A rinse port and the foot of a tower stand in a recess at the rear right of an instrument's console; this part forms it, and keeps solvent from the electronics below. Measure from the port's axis at floor level, x right, y to the rear. The console's right side is at x 27, its top 99 mm up, its front cover ends at y −72, its rear wall begins at y 92, and a lid ends at x −38. A drip pan covers x ±26, y −69 to 23; the port's M3 screws are at x ±15, and the needle head presses the port down with 34 N. The tower's column starts at x −24, on a gasket. Its leg, x −22.4 to 14.4 and y 82 to 92, passes through the floor and must be tied to it. Cables pass at x −10.5, y 55 in an 18 mm bush. Side screws, M3, sit 12 mm below the floor at y −45 and 60. Yearly need: 150.

One folded blank leaves the fewest seams for solvent, and at 150 a year it needs no tool. I use 1.5 mm DC01, lasered, folded and powder coated.

From the floor, one wall rises on the left at x −28, clear of pan and column, and ends in a 10 mm flange that reaches the lid. A second wall closes the front. On the right the floor turns down into an 18 mm skirt, which sheds liquid outside the console and takes the two side screws.

The leg's slot is 37.2 mm wide, 0.2 mm clear each side. At its front edge a 20 mm tab bends down flat against the leg, with holes for two M4 clinch nuts that tie it. The port's holes are 4.2 mm, for closed-end nuts, so they do not leak. The corner between left and front wall stays open after folding, so I have it filled with sealant. The front wall's right end also leaves a notch in the floor, 3.6 mm wide and 2.1 mm long, through which solvent would run under the wall into the console. It is filled too, up to the wall's lower edge. The sealant is a solvent-proof polysulfide. It goes in after coating and before the pan, with tape behind the notch until it cures, and is trimmed flush there so that the front cover still goes on. The program draws the folded sheet alone, without the sealant.

CAD program (CadQuery, mm):

```python
"""Well, drawn where it stands in the console: the port's axis is at x -221, y 0, and the floor's top at z 112."""

import cadquery as cq

CLEAR = {2.5: 2.9, 3: 3.4, 4: 4.5, 5: 5.5, 6: 6.6}
T, BEND = 1.5, 1.5  # sheet of the case, and its inside bend radius
FOLD = T + BEND
GAP = 0.2  # between the flanges of a corner
RELIEF = 0.6  # two bends that meet leave a small notch at the corner
CON_R = -194
CON_B = 93.5
SKIRT = 94
CON_TOP = 211
LID_R = -259
WELL_L, WELL_F, WELL_Z = -249, -72, 112  # the recess for tower and rinse port
WALL_R = CON_R - T
WALL_B = CON_B - T
VIAL_CIRCLE = 175
TOW_L = -245
COLUMN_R = -205
ARCH_R = 23
ARCH_X = -VIAL_CIRCLE - ARCH_R
NEEDLE_X = ARCH_X - ARCH_R
FRAME_Y = 82
HARNESS_HOLE = (-231.5, 213)
HARNESS_Y = 55
PORT_SCREWS = 15
HARNESS_BUSH_HOLE = 18
CLINCH = {3: (4.2, 6.3, 1.5), 4: (5.4, 7.9, 2)}
SKIRT_SCREWS = [(-45, 100), (60, 100)]
TIE_SCREWS = [((TOW_L + COLUMN_R) / 2 + s * 9, WELL_Z - 8.5) for s in (-1, 1)]
PORT_BOLTS = [(NEEDLE_X + s * PORT_SCREWS, 0) for s in (-1, 1)]


def folded(points):
    """The section of a bent sheet: one face runs through the points, the sheet lies to their left."""
    ways = [(cq.Vector(*b) - cq.Vector(*a)).normalized() for a, b in zip(points, points[1:])]
    far, bends = [], []
    for k, p in enumerate(points):
        a, b = ways[max(k - 1, 0)], ways[min(k, len(ways) - 1)]
        s = T / (1 + a.dot(b))
        q = (p[0] - (a.y + b.y) * s, p[1] + (a.x + b.x) * s)
        far.append(q)
        if 0 < k < len(points) - 1:
            left = a.cross(b).z > 0
            bends += [(p, FOLD if left else BEND), (q, BEND if left else FOLD)]
    sketch = cq.Sketch().polygon(points + far[::-1] + points[:1])
    for corner, radius in bends:
        sketch = sketch.reset().vertices(cq.NearestToPointSelector((*corner, 0))).fillet(radius)
    return sketch.reset()


def block(x, y, z):
    return cq.Workplane("XY", origin=(x[0], y[0], z[0])).box(x[1] - x[0], y[1] - y[0], z[1] - z[0], centered=False)


leg = (TOW_L + T - 0.1, COLUMN_R - T + 0.1)
back, front = WALL_B - GAP, WELL_F + BEND + RELIEF
left, right = WELL_L + BEND + RELIEF, CON_R - FOLD - RELIEF

well = (
    cq.Workplane("XZ", origin=(0, front, 0))
    .placeSketch(folded([(CON_R, SKIRT), (CON_R, WELL_Z), (WELL_L, WELL_Z), (WELL_L, CON_TOP), (LID_R, CON_TOP)]))
    .extrude(front - back)
)
# the notches at both its ends are filled with sealant after coating
front_bend = (
    cq.Workplane("YZ", origin=(left, 0, 0))
    .placeSketch(folded([(WELL_F + 6, WELL_Z), (WELL_F, WELL_Z), (WELL_F, WELL_Z + 6)]))
    .extrude(right - left)
)
well = (
    well.union(front_bend)
    .union(block((WELL_L - T, WALL_R - GAP), (WELL_F - T, WELL_F), (WELL_Z + BEND + RELIEF, CON_TOP - T - GAP)))
    .union(block((WELL_L - T, WELL_L), (WELL_F + GAP, front), (WELL_Z + BEND + RELIEF, CON_TOP - FOLD - RELIEF)))
    .cut(block(leg, (FRAME_Y - FOLD - T, WALL_B), (WELL_Z - T, WELL_Z)))
)

# tie to the tower's leg
tie = (
    cq.Workplane("YZ", origin=(leg[0] + 2, 0, 0))
    .placeSketch(folded([(FRAME_Y, WELL_Z - 20), (FRAME_Y, WELL_Z), (FRAME_Y - 6, WELL_Z)]))
    .extrude(leg[1] - leg[0] - 4)
)
well = well.union(tie)

skirt_holes = cq.Workplane("YZ", origin=(CON_R, 0, 0)).pushPoints(SKIRT_SCREWS).circle(CLEAR[3] / 2).extrude(-T)
tie_holes = cq.Workplane("XZ", origin=(0, FRAME_Y, 0)).pushPoints(TIE_SCREWS).circle(CLINCH[4][0] / 2).extrude(T)
floor = cq.Workplane("XY", origin=(0, 0, WELL_Z))
port_holes = floor.pushPoints(PORT_BOLTS).circle(CLINCH[3][0] / 2).extrude(-T)
harness_hole = (
    cq.Workplane("XY", origin=(HARNESS_HOLE[0], HARNESS_Y, WELL_Z)).circle(HARNESS_BUSH_HOLE / 2).extrude(-T)
)
well = well.cut(skirt_holes).cut(tie_holes).cut(port_holes).cut(harness_hole)

result = well
```
